The lid of a spectrophotometer hangs on a loose 4 mm steel rod that lies in slots open at the bottom, and one of these parts at each end keeps the rod from dropping out or sliding sideways. Under the cover, two screw bosses for 2.9 mm tapping screws stand 12 mm apart, one on each side of the rod, with their faces level with the rod's underside. The rod ends 5.5 mm outboard of the line through the screws, and the wall of the lid's well stands about 5 mm inboard. Each end carries half of a 0.1 kg lid and the knock as it closes; with two per instrument, 6,000 are needed a year.

Because the boss faces lie level with the rod's underside, a flat strap across them closes the slot with no forming. One upturned lip at its outer end then stops the rod sideways, so a single bend does both jobs.

The load is slight, and 1.5 mm mild steel is ample. It is laser cut, bent once and blackened.

The strap is 21 mm wide, 4.5 mm past each screw's centre, and reaches 4.5 mm inboard, just short of the well's wall. The holes are 3.4 mm, which gives the 2.9 mm screws room for the bosses' moulding error.

The inside of the bend starts 0.3 mm beyond the rod's end, so the rod rests on flat metal and not on the curve. The lip rises 4.7 mm above the boss faces and covers the rod's full 4 mm.

CAD program (CadQuery, mm):

```python
"""Hinge keeper, drawn upside down: +Z points down and +Y outboard. The origin lies midway between the screws, in the plane of the boss faces."""

import cadquery as cq

M3_CLEAR = 3.4
WELL_W = 145
HINGE_L = 172
KEEPER_X, KEEPER_T, KEEPER_SCREWS = WELL_W / 2 + 8, 1.5, 12

width = KEEPER_SCREWS + 9
u, v = HINGE_L / 2 - KEEPER_X + 2 * KEEPER_T + 0.3, KEEPER_T
foot, leg = -13.3, -6.2

result = (
    cq.Workplane("YZ")
    .polyline([
        (u, v),
        (u + foot, v),
        (u + foot, v - KEEPER_T),
        (u - KEEPER_T, v - KEEPER_T),
        (u - KEEPER_T, v + leg),
        (u, v + leg),
    ])
    .close()
    .extrude(width / 2, both=True)  # its lip stops the rod's end
    .edges(cq.selectors.NearestToPointSelector((0, u, v)))
    .fillet(2 * KEEPER_T)
    .edges(cq.selectors.NearestToPointSelector((0, u - KEEPER_T, v - KEEPER_T)))
    .fillet(KEEPER_T)
    .copyWorkplane(cq.Workplane("XY", origin=(0, 0, KEEPER_T)))
    .pushPoints([(-KEEPER_SCREWS / 2, 0), (KEEPER_SCREWS / 2, 0)])
    .hole(M3_CLEAR)
)
```
